A sloping console on a laboratory shaker needs a front skin that keeps ethanol out, shows the display and passes on key presses from gloved fingers. It is bonded in a recess of 163.2 x 63.7 mm, 0.25 mm deep, with corners of 20 mm at the lower edge and 6 mm at the upper. From the recess's centre, y up the slope, five switch buttons stand at x -50 to 50 in steps of 25, y -20. They are 3.5 mm wide and end 0.45 mm above the recess floor, in openings of 17 mm; each needs 1.6 N over 0.25 mm. A clear pane of 95 x 25 mm is bonded behind at y 3.5, and the digits behind it lie within 84 x 15 mm. Yearly need: 3,000.

A single film with no gaps round the keys is the simplest seal. Polycarbonate 0.25 mm thick fills the recess flush, and is thin enough to flex onto a switch.

The buttons end above the recess floor, so a flat film would rest on them. Each key is therefore formed up by 0.6 mm, which leaves 0.15 mm over the button. A press then moves 0.4 mm in all. The keys are 12 mm across on top, large enough for a glove, with 45° sides that leave the forming tool easily. Round each key, 1.9 mm of flat film stays free in the 17 mm opening and bends.

The window is cut out at 88 x 18 mm: it clears the digits and leaves 3.5 mm of film all round to bond the pane to. Its corners have 1.2 mm radii, so the router can trim them and they don't start a tear.

The model, in build123d:

```python
"""Overlay."""

from build123d import *

UP = (Align.CENTER, Align.CENTER, Align.MIN)
CUT = Mode.SUBTRACT
OVERLAY, OVERLAY_T = (163, 63.5, 20, 6), 0.25
WINDOW_W, WINDOW_H, WINDOW_Y, WINDOW_R = 88, 18, 3.5, 1.2
KEYS, KEY_D, KEY_RISE = [(i * 25, -20) for i in range(-2, 3)], 12, 0.6


def outline(width, length, front_r, rear_r, grow=0):
    with BuildSketch() as shape:
        Rectangle(width + 2 * grow, length + 2 * grow)
        fillet(shape.vertices().group_by(Axis.Y)[0], front_r + grow)
        fillet(shape.vertices().group_by(Axis.Y)[-1], rear_r + grow)
    return shape.sketch


with BuildPart() as overlay:
    with BuildSketch():
        add(outline(*OVERLAY))
        with Locations((0, WINDOW_Y)):
            RectangleRounded(WINDOW_W, WINDOW_H, WINDOW_R, mode=CUT)
    extrude(amount=OVERLAY_T)
    with Locations(*KEYS):  # embossed keys
        with Locations(Pos(0, 0, OVERLAY_T)):
            Cone(KEY_D / 2 + KEY_RISE, KEY_D / 2, KEY_RISE, align=UP)
        Cone(KEY_D / 2 + KEY_RISE, KEY_D / 2, KEY_RISE, align=UP, mode=CUT)

result = overlay.part
```
